The left end of a generator's lid lies over the bay where hot air and exhaust leave. Line it against noise and heat.

Datum: middle of the lid's underside, z up.
- The lid's end wall has its inner face at x -589. It is upright to z 28, then leans inward by 26 mm up to z 79, and on at that slope to the roof. The roof inside is 93 high over y ±150 and falls to about 77 at the front and rear walls.
- Those two walls rise like the end wall. Where upright, the rear one has its inner face at y 321; the front one's runs from y -321 at the end wall to y -331 at the steel web. The lid's corners are cut off by 40 mm at the front and 26 mm at the rear.
- A steel web closes the bay at x -421. Its foot lies against the roof as far as x -440, over y ±105.
- The lid's rim is turned in by 21 mm all round, 1.9 thick. Drain notches there reach z 4 and must stay open.
- The liner goes in from below, past that rim, and must stay up when the lid is opened by 64 degrees.

20,000 lids are built a year.

A flat sheet would crease in the lid's corners, so I press foil-faced foam hot to the lid's shape, 8 mm thick. One piece then covers the roof and the three outer walls of the bay. The foil faces the hot air. The foam is soft enough to flex past the turned-in rim and is glued in place.

Its lower edge stops at z 11. That leaves 9 mm free above the rim, so water runs to the notches and the foam doesn't stand in it.

Toward the steel web it ends at x -422, just short of it. A notch 212 mm long clears the web's foot by 1 mm all round, so the foot can be bonded straight to the roof.

Where the lid's wall is upright, the liner's back leans 4 degrees away from it. Upright faces would rub as the press shuts; the small gap behind the foam does no harm.

The part in FreeCAD (millimetres):

```python
"""Left lid liner."""

import FreeCAD as App
import Part
from FreeCAD import Vector
from math import atan2, cos, degrees, radians, sin, tan

GAUGE_14 = 1.9
FRAME_X = -420
LID_L = 1182
LID_W = 646
LID_H = 95
LID_T = GAUGE_14
LID_SKIRT, LID_INSET, LID_EAVES, LID_FLAT, LID_FOAM, LINER_EDGE = 28, 26, 79, 150, 8, 11
LINER_DRAFT = 4  # the liners' backs lean away from the lid's upright skirt
LID_FACETS, LID_CORNER, LID_KNEE_R, LID_BLEND, LID_CROWN_R = (40, 26), 24, 30, 20, 600
LID_BOW, LID_BOW_X, LID_BOW_R = 20, 250, 3000
STIFFENER_FOOT = (20, 105)
Z = Vector(0, 0, 1)
SIDES = (-1, 1)


def polar(radius, angle, centre=(0, 0)):
    return centre[0] + radius * cos(radians(angle)), centre[1] + radius * sin(radians(angle))


def heading(a, b):
    return degrees(atan2(b[1] - a[1], b[0] - a[0]))


def rounded(corners, radii):
    """A closed wire through the corners, each rounded by its radius."""
    turns = []
    for i, (c, r) in enumerate(zip(corners, radii)):
        if not r:
            turns.append((c, None, c))
            continue
        u, v = (corners[i - 1] - c).normalize(), (corners[(i + 1) % len(corners)] - c).normalize()
        half = u.getAngle(v) / 2
        turns.append((c + u * (r / tan(half)), c + (u + v).normalize() * (r / sin(half) - r), c + v * (r / tan(half))))
    edges = []
    for i, (start, middle, end) in enumerate(turns):
        if middle is not None:
            edges.append(Part.Arc(start, middle, end).toShape())
        onward = turns[(i + 1) % len(turns)][0]
        if (onward - end).Length > 1e-6:
            edges.append(Part.LineSegment(end, onward).toShape())
    return Part.Wire(edges)


def both_sides(half):
    """The points of an outline that is symmetric about u = 0."""
    return [*half, *[(-p[0], *p[1:]) for p in half[::-1] if p[0]]]


def beside(points, gap, closed=False):
    """The line that runs gap to the left of the points."""
    corners, shifted = [Vector(p[0], p[1], 0) for p in points], []
    for i, c in enumerate(corners):
        before, after = (c - corners[i - 1]), (corners[(i + 1) % len(corners)] - c)
        if not closed:
            before, after = (after if i == 0 else before), (before if i == len(corners) - 1 else after)
        m, n = Z.cross(before).normalize(), Z.cross(after).normalize()
        p = c + (m + n) * (gap / (1 + m.dot(n)))
        shifted.append((p.x, p.y))
    return shifted


def lid_section(under):
    """Rim, knee, eaves and crown of the lid as (inset, z), that much under its outer face."""
    return beside([(0, 0), (0, LID_SKIRT), (LID_INSET, LID_EAVES), (LID_W / 2 - LID_FLAT, LID_H), (LID_W / 2, LID_H)], -under)[:4]


LID_PLAN = both_sides([(LID_BOW_X, -LID_W / 2 - LID_BOW), *[(LID_L / 2, s * LID_W / 2) for s in SIDES]])


def lid_ring(inset, under, z):
    """The lid's plan at z, bowed at the front; the facets of its corners keep their width up the slope."""
    plan = beside(LID_PLAN, inset - under, closed=True)
    facets = [polar(facet, heading(plan[i], plan[i + s]), plan[i]) for i, facet in enumerate(LID_FACETS, 1) for s in SIDES]
    corners = beside(both_sides([plan[0], *facets]), under, closed=True)
    radii = [LID_BOW_R - under] + [LID_CORNER - under] * len(facets)
    return rounded([Vector(x, y, z) for x, y in corners], radii + radii[::-1])


def lid_form(under):
    (rim, _), (_, knee), eaves, crown = lid_section(under)
    half = LID_W / 2
    edge = eaves[1] - (eaves[0] + LID_BOW) * tan(radians(heading(eaves, crown)))
    rings = [lid_ring(rim + max(z - knee, 0) * LID_INSET / (LID_EAVES - LID_SKIRT), under, z) for z in (0, knee, crown[1] + 1)]
    form = Part.makeLoft(rings, True, True)

    roof = both_sides([(half + LID_BOW + 1, -1, 0), (half + LID_BOW, edge, 0), (half - crown[0], crown[1], LID_CROWN_R - under)])
    roof_wire = rounded([Vector(-LID_L, y, z) for y, z, _ in roof], [r for _, _, r in roof])
    form = form.common(Part.Face(roof_wire).extrude(Vector(2 * LID_L, 0, 0)))

    form = form.makeFillet(LID_BLEND - under, [e for e in form.Edges if e.BoundBox.ZMin > knee + 1])
    return form.makeFillet(LID_KNEE_R - under, [e for e in form.Edges if abs(e.CenterOfMass.z - knee) < 1e-3])


def lid_liner_plan():
    """What the left bay's liner covers of the lid, as a block from the liner's edge up."""
    high = LID_H - LINER_EDGE
    block = Part.makeBox(FRAME_X - 2 + LID_L, 2 * LID_W, high, Vector(-LID_L, -LID_W, LINER_EDGE))
    u, v = STIFFENER_FOOT[0] + 1, STIFFENER_FOOT[1] + 1
    corners = [Vector(FRAME_X + x, y, LINER_EDGE) for x, y in ((-u, -v), (u, -v), (u, v), (-u, v))]
    foot = Part.Face(rounded(corners, [3] * 4)).extrude(Vector(0, 0, high))
    return block.cut(foot)


def liner_form():
    """All that lies below the liners' backs."""
    inset = lambda z: LID_T + 0.1 + (z - LINER_EDGE) * tan(radians(LINER_DRAFT))
    backs = Part.makeLoft([lid_ring(inset(z), LID_T, z) for z in (LINER_EDGE, LID_H)], True, True)
    return lid_form(LID_T).common(backs)


liner = liner_form().cut(lid_form(LID_T + LID_FOAM))
liner = liner.common(lid_liner_plan())

result = liner
Part.show(result)
```
